Two servo motors lie in an open bay along a robot's cast forearm. The bay needs a lid that survives bumps against machine doors. Measure u along the flat joint face from its rear end, v across from its middle, and height outward.

- Joint face: 302 long, 100 wide; the bay is 76 wide. At u 302 the forearm steps up and closes the front.
- Eight M4 threads at u 48, 118, 188 and 268, v ±44.
- First motor: stands out 21 mm at u 60, falling to 7 at u 156; v from -37.5 to 22.5.
- Second motor: 32 mm at u 225, falling to 21 at u 298; v from -26 to 34.
- Both motors are octagonal, 60 across flats: the first has its full width only below 4 mm, the second below 15.
- Coolant mist. No load but knocks.
- Fitters open it to change a motor. 1,500 a year.

The motors give the lid its shape: deepest past the middle, lower toward the front and tapering to 7 mm at the rear. A hollow that changes depth all along is simple to cast, so I sand-cast it in A356, open side up under a core.

Outside it is 35 mm deep at u 36, 42 at u 200 and about 27 at the front. The roof is about 4 mm thick, which leaves some 2 mm over the second motor. The long edges are 12 mm wide, to seat on the joint face and take the screws. Pockets sunk into the sloping sides give each head a flat seat 8 mm above the joint.

The first motor comes within 0.5 mm of the cast side wall, so the wall is milled back by 1 mm there, 6 mm deep. The joint face is milled flat and the front end is trimmed to leave 0.1 mm to the forearm's step. The lid is then drilled, tumbled and painted. It goes on with silicone on the joint face and in the front gap, against the coolant mist.

CAD program (build123d, mm):

```python
"""Side cover."""

import math
from collections import namedtuple
from functools import cache
from build123d import *

LEAD_IN, FLARE = 0.5, math.tan(math.radians(30))
DRAFT = math.tan(math.radians(1.2))
CLEAR = {2.5: 2.7, 3: 3.4, 4: 4.5, 5: 5.5, 6: 6.6, 8: 9, 10: 11, 16: 18}
BEAM_HALF = 50
SEAM_LENGTH = 302
BAY_HALF, MOTOR_ROOM = 38, 1.5  # half the bay's width as cored, and the gap beside the first motor (J6) once the wall is milled
COVER_SCREWS = [(u, v) for u in (48, 118, 188, 268) for v in (-44, 44)]
J6_MOTOR_AT = (-49.5, -7.5)
Plug = namedtuple("Plug", "name thread grip nut_d nut body_d height outlet")
SMALL_POWER_PLUG = Plug("Small power plug", 12, 4, 16, 5.5, 10, 10, 16)
MINI_PLUG = Plug("Mini plug", 8, 4, 11, 5, 8, 9, 14)
Cap = namedtuple("Cap", "name flange body top waist height screw_r notch notch_height")
SMALL_CAP = Cap("Small encoder cap", 59, 46, 44, 46, 17, 26.3, 12, 11)
Motor = namedtuple("Motor", "name size flange length plate pilot pcd screw shaft_d shaft cap power signal")
SMALL_MOTOR = Motor("Small motor", 60, 9, 90, 7, 50, 70, 5, 10, 30, SMALL_CAP, SMALL_POWER_PLUG, MINI_PLUG)
FRONT, BACK, LEFT, RIGHT, UP, DOWN = (Vector(v) for v in [(1, 0, 0), (-1, 0, 0), (0, 1, 0), (0, -1, 0), (0, 0, 1), (0, 0, -1)])


def at_x(x):
    """Sketch plane with y across and z up."""
    return Plane.YZ.offset(x)


def at_z(z):
    return Plane.XY.offset(z)


def spot(point, way, across=None):
    """A frame at the point whose z runs that way."""
    way = Vector(way)
    across = across or (LEFT if abs(way.X) > 0.9 else FRONT - way * way.X)
    return Location(Plane(point, across, way))


def on(plane, *pairs):
    """Sketch points as points of the piece."""
    return [plane.from_local_coords(p) for p in pairs]


def oblong(u0, u1, v0, v1, r=0):
    return [(u0, v0, r), (u1, v0, r), (u1, v1, r), (u0, v1, r)]


def outline(corners, inset=0):
    """A sketch through corners (u, v, radius), drawn in by the inset."""
    points = [Vector(u, v) for u, v, _ in corners]
    sense = math.copysign(1, sum(a.cross(b).Z for a, b in zip(points, points[1:] + points[:1])))
    arcs = []
    for before, point, after, (*_, r) in zip(points[-1:] + points, points, points[1:] + points[:1], corners):
        a, b = (before - point).normalized(), (after - point).normalized()
        half, middle, convex = math.radians(a.get_angle(b)) / 2, (a + b).normalized(), math.copysign(1, b.cross(a).Z * sense)
        point += middle * (convex * inset / math.sin(half))
        r = r and max(r - convex * inset, 0.5)
        arcs.append((point + a * (r / math.tan(half)), point + middle * (r / math.sin(half) - r), point + b * (r / math.tan(half))))
    return joined(arcs)


def joined(arcs):
    edges = []
    for arc, following in zip(arcs, arcs[1:] + arcs[:1]):
        if (arc[2] - arc[0]).length > 1e-6:
            edges.append(Edge.make_three_point_arc(*arc))
        edges.append(Edge.make_line(arc[2], following[0]))
    return Face(Wire(edges))


def half_section(points):
    """The (r, z) sketch of a round piece."""
    return Face(Wire.make_polygon([(r, 0, z) for r, z in points]))


def blend(at, rows, mode=Mode.ADD):
    """A ruled loft through rows of (level, sketch)."""
    loft([at(level) * sketch for level, sketch in rows], ruled=True, mode=mode)


def drafted(at, corners, start, end, edge=0, mode=Mode.ADD):
    """A pad that narrows from start to end by the draft, with its far edge eased."""
    inset, back = abs(end - start) * DRAFT, math.copysign(edge, end - start)
    rows = [(start, 0), (end - back, inset), (end - 0.3 * back, inset + 0.3 * edge), (end, inset + edge)] if edge else [(start, 0), (end, inset)]
    blend(at, [(level, outline(corners, by)) for level, by in rows], mode)


Bore = namedtuple("Bore", "kind name points way d depth pitch", defaults=[0])
Flat = namedtuple("Flat", "name plane way corners rise")


def drilled(name, points, way, d, depth):
    return Bore("drill", name, points, way, d, depth)


def sunk(name, floors, way, d, rise):
    """Counterbores and spot faces, given by their floors."""
    return Bore("sink", name, [p + way * rise for p in floors], way, d, rise)


def drill_point(r):
    return r * math.tan(math.radians(20))


def bore_profile(cut):
    r, depth = cut.d / 2, cut.depth
    if cut.kind in ("tap", "ream"):
        core, deep = (r - cut.pitch / 2, depth + 2 * cut.pitch) if cut.pitch else (r - 0.1, depth + 1)
        return [(0, 0), (r, 0), (r, -depth), (core, -depth), (core, -deep), (0, -deep - drill_point(core))]
    if cut.kind == "flare":
        return [(0, 0), (r + depth * FLARE, 0), (r - FLARE, -depth - 1), (0, -depth - 1)]
    if cut.kind == "seat":
        return [(0, 0), (r + LEAD_IN, 0), (r, -LEAD_IN), (r, -depth), (0, -depth)]
    return [(0, 0), (r, 0), (r, -depth), (0, -depth - (drill_point(r) if cut.kind == "drill" else 0))]


def machine(cuts):
    """Takes the milled faces, then the bores, out of the part in hand."""
    for cut in cuts:
        if isinstance(cut, Flat):
            extrude(cut.plane * outline(cut.corners), cut.rise, cut.way, mode=Mode.SUBTRACT)
    for kinds in (("seat", "room"), ("sink", "thread", "flare"), ("drill", "ream", "tap", "tap through")):
        tools = [spot(point, cut.way) * Solid.revolve(half_section(bore_profile(cut)), 360, Axis.Z)
                 for cut in cuts if isinstance(cut, Bore) and cut.kind in kinds for point in cut.points]
        if tools:
            add(tools, mode=Mode.SUBTRACT)


MOTOR_HALF = SMALL_MOTOR.size / 2 + MOTOR_ROOM
J6_BAY_HALF = MOTOR_HALF - J6_MOTOR_AT[1]
SIDE_COVER_ROWS = [(2, 7), (36, 35), (200, 42), (SEAM_LENGTH + 2, 26.5)]
SIDE_COVER_WALL, SIDE_COVER_SEAT = 4, 8
SIDE_COVER_CUTS = [
    Flat("joint face", at_z(0), DOWN, oblong(-40, 340, -90, 90), 5),
    Flat("front end", at_z(28), DOWN, oblong(SEAM_LENGTH - 0.1, SEAM_LENGTH + 20, -62, 62), 31),
    Flat("J6 motor room", at_z(6), DOWN, oblong(44, 172, -J6_BAY_HALF, J6_BAY_HALF, 9.5), 7),
    drilled("screw holes", on(at_z(0), *COVER_SCREWS), DOWN, CLEAR[4], SIDE_COVER_SEAT + 1),
    sunk("screw pockets", on(at_z(SIDE_COVER_SEAT), *[(u, math.copysign(47, v)) for u, v in COVER_SCREWS]), UP, 14, 32),
]


def cover_section(u, depth, half, foot, corner):
    slope = min(corner, 0.6 * depth)
    side = half - (depth - slope - foot) * 1.5 * DRAFT
    r = min(6, depth / 4)
    return u, outline([(-half, foot, 0), (half, foot, 0), (side, depth - slope, r), (side - slope, depth, r), (slope - side, depth, r), (-side, depth - slope, r)])


@cache
def side_cover_skin():
    first, last = SIDE_COVER_ROWS[0][0], SIDE_COVER_ROWS[-1][0]
    with BuildPart() as skin:
        blend(at_x, [cover_section(u, depth, BEAM_HALF, -2, 17) for u, depth in SIDE_COVER_ROWS])
        drafted(at_z, oblong(first, last, -60, 60), -2, 50, mode=Mode.INTERSECT)
    return skin.part


@cache
def side_cover_room():
    end, depth = SIDE_COVER_ROWS[-1]
    rows = [(20, 16, BAY_HALF), (38, 31, BAY_HALF), (199, 38, BAY_HALF), (end + 1, depth - SIDE_COVER_WALL, BAY_HALF - 1)]
    with BuildPart() as hollow:
        blend(at_x, [cover_section(*row, -3, 7) for row in rows])
    return hollow.part


skin = side_cover_skin()
hollow = side_cover_room()
cuts = SIDE_COVER_CUTS

with BuildPart() as piece:
    add(skin)
    if hollow is not None:
        add(hollow, mode=Mode.SUBTRACT)
    machine(cuts)

result = piece.part
```
